- Fixes one drone motor to the ridge on the end of its arm.
- Datum: the rotor axis at the ridge's top face; x along the arm, z towards the motor.
- The ridge is 30 mm wide, 84 mm long and hollow. Its sides are milled to that width down to z −11; below, it is 30.8 mm wide. It has 5.3 mm cross holes at x ±24, 5.5 mm below its top.
- The motor's base lies at z 5. It has four M6 threads, 10 mm deep, on a 50 mm circle; two of them lie over the ridge.
- Controller mounts lie close beside the ridge from x 31.8 outward. They stay below z 0 there, but more than 28 mm from the ridge's middle their legs, at x 31.8 to 33, rise to z 1.
- Load: 278 N of thrust and 20 N m of peak torque, with vibration at 49 to 62 Hz.
- The motor must come off without disturbing the arm's glued joint.
- 1,200 a year, outdoors.

Two of the motor's screws end up hidden over the ridge. The plate is therefore screwed to the motor first, and the pair is then bolted to the arm from the side. Countersunk M6 heads lie flush, so the plate can sit flat on the ridge.

Four lugs, 14 × 8 mm and 10.5 mm deep, straddle the ridge with 0.05 mm a side. Two M5 bolts cross it: the lugs on one side have clearance holes, those on the other are threaded, so no nuts are needed in the narrow space. Thread lock holds these bolts and the motor's screws against the vibration. Peak torque gives 20/0.048 = 420 N at each bolt. On a lug, 5.5 mm from the plate, that bends with 2.3 N m on 149 mm³, or 15 MPa.

Plate and lugs are milled in one piece from 6061-T6. The plate is 66 mm square and 5 mm thick, with 16 mm corners and a 34 mm hole in the middle.

CAD program (CadQuery, mm):

```python
"""Motor plate."""

import cadquery as cq

MOTOR_Z = 56
MOTOR_CIRCLE = 50
PLATE_L, PLATE_W, PLATE_T, PLATE_R, PLATE_HOLE = 66, 66, 5, 16, 34
LUG_L, LUG_W, LUG_H, LUG_X, LUG_BOLT_Z = 14, 8, 10.5, 24, 45.5
RIDGE_W = 30
PLATE_Z = MOTOR_Z - PLATE_T

LUG_Y = RIDGE_W / 2 + 0.05 + LUG_W / 2


def make_motor_plate():
    """Screwed to the motor first; its four lugs then straddle the ridge on the arm's end."""
    plate = (
        cq.Workplane("XY")
        .rect(PLATE_L, PLATE_W)
        .extrude(PLATE_T)
        .edges("|Z")
        .fillet(PLATE_R)
        .faces("<Z")
        .workplane(origin=(0, 0, 0))
        .hole(PLATE_HOLE)
        .faces("<Z")
        .workplane(origin=(0, 0, 0))
        .polarArray(MOTOR_CIRCLE / 2, 0, 360, 4)
        .cskHole(6.6, 13.44, 90)
    )
    lugs = (
        cq.Workplane("XY")
        .rarray(2 * LUG_X, 2 * LUG_Y, 2, 2)
        .rect(LUG_L, LUG_W)
        .extrude(-LUG_H)
        .edges("|Z")
        .fillet(1)
    )
    starts = [(x, LUG_BOLT_Z - PLATE_Z) for x in (LUG_X, -LUG_X)]
    bolts = cq.Workplane("XZ").pushPoints(starts)
    return (
        plate.union(lugs)
        .cut(bolts.circle(5.5 / 2).extrude(-PLATE_W))
        .cut(bolts.circle(5 / 2).extrude(PLATE_W))
    )


result = make_motor_plate()
```
